This is the front lid of a tool box with two trays side by side. Datum: the box's middle, level with the tray rims.

- It covers a tray 430 mm long, from 4 to 100 mm forward, and the 8 mm gap behind it.
- It hinges on 6 mm rivet shoulders, 91 mm forward and 21 mm down. Each leaves 2.3 mm between a boss, 216 mm from the middle, and the rivet head. Tray and lid lengths may differ by 1.5 mm.
- Handle legs pass 218 mm out.
- The back lid ends in a 0.6 mm ridge leaning 75° toward the datum: 4.5 mm behind it at 18 mm height, with a 9 mm lock hole at 11 mm. A hem on the datum side thickens its edge to 1.8 mm and reaches 19 mm height.

Lifting pulls the trays apart with up to 90 N; this lid must hold them. A 6 mm padlock shackle must lock both lids. Opened, the lid stays open. Keep below 25 mm height for the hand. Painted 0.06 mm thick; 40,000 a year.

Holding the trays, covering the gap and taking the lock can all be done by one folded edge. The lid's inner edge rises at 75° to 20 mm, crosses over the back lid's ridge and comes down behind it as a hemmed hook, with 6 mm of lap and 2 mm of play. On that slope the trays' pull passes about 7 mm above the hinge, so it draws the lid shut.

A 9 mm hole in the rise faces the one in the ridge, and a 14 mm notch in the hook clears the shackle.

The sheet is 0.6 mm DC01, pierced flat, hemmed and folded in a progressive die. Corners stay open, so nothing is drawn. A raised band, 32 mm wide and 5 mm high, stiffens the outer side.

Ears turn down at the ends, with 6.4 mm eyes. Coated, they have about 1.6 mm of play on the shoulders, for the difference in lengths. The skirt's hem meets the tray wall at 122°, well past upright, so weight keeps the lid open.

The model, in FreeCAD:

```python
"""Hook lid."""

import FreeCAD as App
import Part
from FreeCAD import Vector
from math import radians, sin, tan

WIDTH = 200
RIM_Z = 111
LID_T = 0.6
TRAY_W, TRAY_H = 96, 46
TRAY_Y, TOP_Z = (TRAY_W - WIDTH) / 2, RIM_Z + TRAY_H
END_R = 1
FLANGE_CORNER = 2
LINK_PITCH = 39
HIGH_Z = 136
LID_L, LID_Y, BAND_W, BAND_H, STEP_ANGLE, SKIRT = 435, -102.5, 32, 5, 35, 8.5
LID_R, LID_HEM = 1.5, 3.5  # inside radius of the long bends, hems
RIDGE_Y, RIDGE_H, RIDGE_ANGLE = -4, 20, 75  # to the middle of the sheet
LOCK_D, LOCK_H = 9, 11  # for a 30 or 40 mm padlock, with a shackle of 5 or 6 mm
FLANGE_Y, FLANGE_H = (-62, -15), -5  # turned down along the ends
EAR_R, EAR_ANGLE = 8, 35
EAR_Y, EAR_H = TRAY_Y - LINK_PITCH, HIGH_Z - TOP_Z
HOOK_H = 12
HOOK_PLAY = 2
NOTCH_W, NOTCH_H = 14, 17  # in the hook, for the shackle
HEM_R = 1.5 * LID_T  # outside
EYE_D = 6.4

X, Z = Vector(1, 0, 0), Vector(0, 0, 1)


def ridge(height):
    """The point of the ridge's slope at that height."""
    return RIDGE_Y - (RIDGE_H - height) / tan(radians(RIDGE_ANGLE)), height


def hook(height):
    """The point of the hook at that height: its hem lies along the other lid's slope."""
    return (3 * LID_T + HOOK_PLAY) / sin(radians(RIDGE_ANGLE)) - ridge(height)[0], height


HOOK_EDGE = [ridge(RIDGE_H), hook(RIDGE_H), hook(HOOK_H)]


def right(direction):
    """The unit vector to the right of a direction."""
    return Vector(0, direction.z, -direction.y).normalize()


def edges_along(shape, axis):
    """The straight edges of a shape that run along an axis."""
    return [edge for edge in shape.Edges
            if (edge.Vertexes[-1].Point - edge.Vertexes[0].Point).cross(axis).Length < 1e-6]


def lid_line(edge):
    """Mid-line of a lid: hemmed skirt, band, step, field, and the ridge with its hemmed edge.

    Given as its straight runs, from point to point; tangent bends join them.
    """
    y, band, field, step = LID_Y + LID_T / 2, BAND_H - LID_T / 2, LID_T / 2, LID_Y + BAND_W
    corners = [Vector(0, *point) for point in (
        (y, BAND_H - SKIRT + HEM_R), (y, band), (step, band),
        (step + (band - field) / tan(radians(STEP_ANGLE)), field), ridge(field), *edge)]
    ways = [(b - a).normalize() for a, b in zip(corners, corners[1:])]
    setbacks = [(LID_R + LID_T / 2) * tan(u.getAngle(v) / 2) for u, v in zip(ways, ways[1:])]
    setbacks = [0, *setbacks, 0]
    runs = [(a + way * s, b - way * e)
            for a, b, way, s, e in zip(corners, corners[1:], ways, setbacks, setbacks[1:])]

    first = corners[0] + right(ways[0]) * (2 * LID_T)
    last = corners[-1] + right(ways[-1]) * (2 * LID_T)
    length = LID_HEM - HEM_R
    return [(first + ways[0] * length, first), *runs, (last, last - ways[-1] * length)]


def tangent_arc(start, end, way_in, way_out):
    """Arc from start to end that enters and leaves along the given unit vectors."""
    rise = (end - start).Length / 2 * tan(way_in.getAngle(way_out) / 4)
    middle = (start + end) * 0.5 + (way_in - way_out).normalize() * rise
    return Part.Arc(start, middle, end)


def lid_profile(runs):
    """Outline of the sheet around its mid-line: along one side and back along the other."""
    outline = []
    for side in (runs, [(b, a) for a, b in reversed(runs)]):
        for i, (a, b) in enumerate(side):
            way = (b - a).normalize()
            shift = right(way) * (LID_T / 2)
            p = a + shift
            if i > 0:
                outline.append(tangent_arc(q, p, last_way, way))
            q, last_way = b + shift, way
            outline.append(Part.LineSegment(p, q))
        outline.append(Part.LineSegment(q, b - shift))
    return Part.Face(Part.Wire([curve.toShape() for curve in outline]))


def end_bend(start, end, top):
    """Quarter bend at the lid's end, from start to end along y, above the height top."""
    outside = END_R + LID_T
    x = LID_L / 2 - outside
    section = Part.Face(Part.makePolygon([
        Vector(x + END_R, start, top), Vector(x + outside, start, top),
        Vector(x + outside, end, top), Vector(x + END_R, end, top),
        Vector(x + END_R, start, top)]))
    return section.revolve(Vector(x, 0, top), Vector(0, -1, 0), 90)


def end_plate(points):
    """Upright plate at the lid's end, with its corners at the given y and z."""
    corners = [Vector(LID_L / 2 - LID_T, *point) for point in points]
    return Part.Face(Part.makePolygon([*corners, corners[0]])).extrude(X * LID_T)


def lid_flanges():
    """The ear and the end flange, with their bends."""
    y, tip, bend = EAR_Y - EAR_R, EAR_H - EAR_R / tan(radians(EAR_ANGLE / 2)), END_R + LID_T
    (a, b), ear_top, flange_top = FLANGE_Y, BAND_H - bend, LID_T - bend
    ear_end = LID_Y + BAND_W - bend

    ear = end_plate([(y, ear_top), (y, tip), (y - tip * tan(radians(EAR_ANGLE)), 0), (ear_end, ear_top)])
    lowest = min(edges_along(ear, X), key=lambda edge: edge.CenterOfMass.z)
    ear = ear.makeFillet(EAR_R, [lowest])
    outermost = max(edges_along(ear, X), key=lambda edge: edge.CenterOfMass.y)
    ear = ear.makeFillet(FLANGE_CORNER, [outermost])
    eye = Part.makeCylinder(EYE_D / 2, 3 * LID_T, Vector(LID_L / 2 - 2 * LID_T, EAR_Y, EAR_H), X)
    ear = ear.cut(eye).fuse(end_bend(y, ear_end, ear_top))

    flange = end_plate([(a, flange_top), (a, FLANGE_H), (b, FLANGE_H), (b, flange_top)])
    lowest = sorted(edges_along(flange, X), key=lambda edge: edge.CenterOfMass.z)[:2]
    flange = flange.makeFillet(FLANGE_CORNER, lowest).fuse(end_bend(a, b, flange_top))
    return ear, flange


def lid(edge):
    """Folded sheet. Its origin lies on the box's centre line, level with the tray's rim."""
    half = LID_L / 2 - END_R - LID_T
    ear, flange = lid_flanges()
    lock_hole = (
        Part.makeCylinder(LOCK_D / 2, 2 * LID_T, Vector(0, 0, -LID_T))
        .rotated(Vector(), X, RIDGE_ANGLE)
        .translated(Vector(0, *ridge(LOCK_H)))
    )
    sheet = lid_profile(lid_line(edge)).extrude(X * (2 * half)).translated(X * -half)
    return (
        sheet
        .fuse([ear, flange, ear.mirror(Vector(), X), flange.mirror(Vector(), X)])
        .removeSplitter()
        .cut(lock_hole)
    )


notch = Part.makeBox(NOTCH_W, NOTCH_W, 6 * LID_T, Vector(-NOTCH_W / 2, 0, -3 * LID_T))
notch = (
    notch.makeFillet(LID_T, edges_along(notch, Z))
    .rotated(Vector(), X, -RIDGE_ANGLE)
    .translated(Vector(0, *hook(NOTCH_H)))
)

result = lid(HOOK_EDGE).cut(notch).removeSplitter()
Part.show(result)
```
